- Keeps a robot's wiring from chafing where it passes through a hollow elbow joint.
- It sits in a steel tube of 24 mm bore. From the outer face of the tube's flange (datum) to the far mouth is 88 mm. The bore's edges are chamfered, 1.5 mm at the flange and 1 mm at the far mouth.
- The wires form a loose bundle about 11 mm thick. They twist by up to 157° each way and bend away at both mouths. Plugs must pass, so keep at least 20 mm of bore.
- Screw heads round the flange leave a free circle of 59 mm.
- It must stay put without screws or glue and go in from the flange's side.
- Greased wires, no outside dirt.
- 400 a year.

Wires rub here at every move, so the surface must be smooth, slippery and indifferent to grease. Acetal is all three and turns cleanly from rod. At 400 a year a mould is not worth its cost.

The bore is 21 mm, which leaves a wall of 1.5 mm in the tube. Both mouths are flared, and the liner stands 6 mm out of the far end, so the wires never touch a steel edge.

A 35 mm flange, 3 mm thick, stops it at one end. At the other, a bead 0.3 mm high snaps out behind the tube's chamfered mouth. To pass the bore the bead closes by 0.34 mm on a 12 mm radius, a strain of 2.8%, which acetal springs back from. The body is 0.08 mm over the bore, so the liner does not turn with the wires.

The part in build123d (millimetres):

```python
"""J3 liner."""

import math
from itertools import accumulate
from build123d import *

J3_TUBE = (30, 24, 85)
J3_LINER = 21
LINER_PROUD = 6
LINER_PRESS = 0.08
LINER_BEAD, BEAD_LAND, BEAD_RAMP, BEAD_PLAY, TUBE_EASE = 0.3, 2, 1.5, 0.3, 1  # a bead on the liner snaps out behind the eased mouth of its tube
TUBE_FLANGE = 3


def broken(profile):
    """The corners (radius, height) of a section; a third number chamfers that corner."""
    points = []
    for before, (r, z, *edge), after in zip(profile[-1:] + profile[:-1], profile, profile[1:] + profile[:1]):
        for other in (before, after) if edge else ():
            share = edge[0] / math.dist((r, z), other[:2])
            points.append((r + (other[0] - r) * share, z + (other[1] - z) * share))
        points += [] if edge else [(r, z)]
    return points


def turned(profile, plane=Plane.XY, mode=Mode.ADD):
    with BuildSketch(Plane(plane.origin, plane.x_dir, -plane.y_dir)) as section:
        with BuildLine():
            Polyline(*broken(profile), close=True)
        make_face()
    revolve(section.sketch, Axis(plane.origin, plane.z_dir), mode=mode)


def liner_profile(tube, inside):
    """Pushed into a cable tube from the flange's side until its bead snaps out, with both mouths flared."""
    mouth, outside, end = inside / 2, (tube[1] + LINER_PRESS) / 2, TUBE_FLANGE + tube[2] + LINER_PROUD
    catch = TUBE_FLANGE + tube[2] - TUBE_EASE + BEAD_PLAY
    bead = zip((outside, outside + LINER_BEAD, outside + LINER_BEAD, outside), accumulate((catch, LINER_BEAD, BEAD_LAND, BEAD_RAMP)))
    return [(mouth, 1.5), (mouth + 1.5, -TUBE_FLANGE, 1.5), (mouth + 7, -TUBE_FLANGE, 1), (mouth + 7, 0), (outside, 0), *bead, (outside, end, 0.3), (mouth + 0.7, end, 0.3), (mouth, end - 2.5)]


J3_LINER_PROFILE = liner_profile(J3_TUBE, J3_LINER)

with BuildPart() as liner:
    turned(J3_LINER_PROFILE)

result = liner.part
```
